This part holds a lift motor's windings and both its bearings on a drone's arm end.

Datum: the mount's flat face, z along the shaft toward the propeller.
- Mount: 50 mm pilot bore, 4 mm deep, and four M5 threads on a 61 mm radius at 60, 120, 240 and 300 degrees.
- Bearings 25 x 37 x 7 mm, at z = 1 to 8 and 61 to 68. The lower enters from below. The upper comes in from above, already on the shaft. Both outer rings are bonded in.
- Laminations: 44 mm bore, z = 34 to 67. The coils hang down to z = 29.5 between radii of 34 and 48 mm. Three leads leave at 150 degrees.
- The magnet ring turns outside them, 112 mm across, down to z = 33.

A fan above draws cooling air up through the windings, and the air must get in from below. Full thrust pulls 243 N along the shaft, or pushes as much toward the mount where the motor hangs propeller down, with 19 N·m of torque. Rain and spray reach it. Yearly need: 240,000.

The bearings and the windings must share one axis, so a single tube carries all three. It is die-cast in A380, then turned at the bearing seats, stator seat, pilot and mounting face. Casting alone wouldn't hold those fits.

The lower bearing's seat is 37.02 mm, so the ring slides in and its adhesive has a gap. A shoulder behind each ring sets its place, 60 mm apart. The stator is pressed on a 44.02 mm seat against a shoulder at z = 34. It goes on before the upper bearing, and its 0.02 mm of interference closes that bearing's seat by about 0.017 mm. At 37.02 mm only 0.003 mm would be left there for the ring to slide and the adhesive to fill, so the upper seat is turned to 37.04 mm, which leaves 0.023 mm. About 3.5 mm of wall is left round the upper bearing.

Four feet, 6 mm thick and 14 mm wide, reach the screws. At 61 mm radius, 19 N·m puts 19 / (4 x 0.061) = 78 N on each. A 5.5 mm rib stands on each foot, and slopes from z = 27 at the tube to z = 7 near the screw, which clears the coils. Between the ribs the base is open, so air enters and the leads get out. The 49.95 mm pilot centres the motor.

The part in build123d (millimetres):

```python
"""Stator base. Bearing tube on four ribbed feet. The mount's flat face, z = 0 in the brief, lies at z = 34 here"""

import math
from build123d import *

MOUNT_H, MOUNT_PILOT = 34, 50
MOTOR_SCREW_R, MOTOR_SCREW_ANGLES = 61, (60, 120, 240, 300)
STATOR_Z = 68
STATOR_BORE = 44
BEARING_D, BEARING_W, BEARING_Z = 37, 7, (35, 95)
BEARING_SEAT = BEARING_D + 0.02
UPPER_SEAT = BEARING_D + 0.04  # the pressed-on stator closes it by about 0.017
STATOR_SEAT = STATOR_BORE + 0.02
SUB, KEEP, PRIVATE = Mode.SUBTRACT, Mode.INTERSECT, Mode.PRIVATE
Z = Vector(0, 0, 1)


def level(z):
    """Sketch plane (x, y); depths run up."""
    return Plane.XY.offset(z)


def polar(r, angle):
    return r * math.cos(math.radians(angle)), r * math.sin(math.radians(angle))


def outline(points, r=0):
    """A polygon with round corners; a third number on a point is that corner's own radius."""
    if sum(a[0] * b[1] - b[0] * a[1] for a, b in zip(points, [*points[1:], points[0]])) < 0:
        points = points[::-1]
    with BuildSketch() as sketch:
        Polygon(*[p[:2] for p in points], align=None)
        for p in points:
            if radius := p[2] if len(p) > 2 else r:
                fillet(sketch.vertices().sort_by_distance((*p[:2], 0))[0], radius)
    return sketch.sketch


def slot(a, b, w):
    a, b = Vector(a), Vector(b)
    with BuildSketch() as sketch:
        with Locations((a + b) / 2):
            SlotCenterToCenter((b - a).length, w, rotation=math.degrees(math.atan2((b - a).Y, (b - a).X)))
    return sketch.sketch


def feature(solid, mode):
    if mode != PRIVATE:
        add(solid, mode=mode)
    return solid


def pad(sketch, depth, draft=0, on=Plane.XY, mode=Mode.ADD, both=False):
    """An extrusion that narrows by its draft away from the sketch plane."""
    face = sketch.face()
    solid = Solid.extrude_taper(face, Z * abs(depth), draft) if draft else Solid.extrude(face, Z * abs(depth))
    if both:
        solid = solid.fuse(solid.mirror(Plane.XY))
    elif depth < 0:
        solid = solid.mirror(Plane.XY)
    return feature(on * solid, mode)


def turned(profile, on=Plane.XY, mode=Mode.ADD):
    """A revolve of (radius, height) points about the plane's z."""
    return feature(on * Solid.revolve((Plane.XZ * outline(profile)).face(), 360, Axis.Z), mode)


def hole(at, way, d, depth, **more):
    return dict(at=list(Vector(at)), along=list(Vector(way)), d=d, depth=depth, **more)


def drill(holes):
    """Drilled holes with their points; threads stand at the major diameter."""
    for h in holes:
        r, depth = h.get("ream", h["d"]) / 2, h["depth"]
        mouth = [(h["tap"] / 2, -1), (h["tap"] / 2, h["tap_depth"]), (r, h["tap_depth"])] if "tap" in h else [(r, -1)]
        turned([(0, -1), *mouth, (r, depth), (0, depth + 0.6 * r)], Plane(Vector(h["at"]), z_dir=Vector(h["along"])), SUB)


MOTOR_SCREWS = [polar(MOTOR_SCREW_R, a) for a in MOTOR_SCREW_ANGLES]
FOOT_TOP, HUB_TOP, PILOT_END = MOUNT_H + 6, BEARING_Z[1] + BEARING_W, MOUNT_H - 3
STATOR_BASE_HOLES = [hole((x, y, FOOT_TOP), -Z, 5.5, 8) for x, y in MOTOR_SCREWS]
cast = False

seat, bore, upper, pilot, shoulder = STATOR_SEAT / 2, BEARING_SEAT / 2, UPPER_SEAT / 2, MOUNT_PILOT / 2 - 0.025, BEARING_Z[0] + BEARING_W
low = MOUNT_H - 0.5
with BuildPart() as base:
    for at in MOTOR_SCREWS[:2]:
        pad(slot(at, (-at[0], -at[1]), 5.5), 30, 2, level(low))
    turned([(0, low), (54, low), (54, FOOT_TOP + 1), (24, 61), (0, 61)], mode=KEEP)
    for at in MOTOR_SCREWS[:2]:
        pad(slot(at, (-at[0], -at[1]), 14), FOOT_TOP - low, 3, level(low))
    turned([(0, PILOT_END - 0.5), (25.4, PILOT_END - 0.5), (25.6, low), (28, low), (27.7, 38), (24.6, 38, 1.5), (23.9, STATOR_Z + 0.5),
            (23.1, STATOR_Z + 0.5), (22.4, HUB_TOP + 0.5), (0, HUB_TOP + 0.5)])
    turned([(0, 30), (18.2, 30), (17.8, shoulder - 0.5), (17.2, shoulder - 0.5), (16.4, STATOR_Z), (17.2, BEARING_Z[1] + 0.5),
            (17.9, BEARING_Z[1] + 0.5), (18.2, 103), (0, 103)], mode=SUB)
    if not cast:
        turned([(0, 28), (70, 28), (70, MOUNT_H), (pilot, MOUNT_H), (pilot, PILOT_END + 0.5), (pilot - 0.5, PILOT_END), (bore + 0.5, PILOT_END),
                (bore, PILOT_END + 0.5), (bore, shoulder), (0, shoulder)], mode=SUB)
        turned([(0, 105), (30, 105), (30, STATOR_Z), (seat, STATOR_Z), (seat, HUB_TOP - 0.5), (seat - 0.5, HUB_TOP), (upper + 0.5, HUB_TOP),
                (upper, HUB_TOP - 0.5), (upper, BEARING_Z[1]), (0, BEARING_Z[1])], mode=SUB)
        drill(STATOR_BASE_HOLES)

result = base.part
```
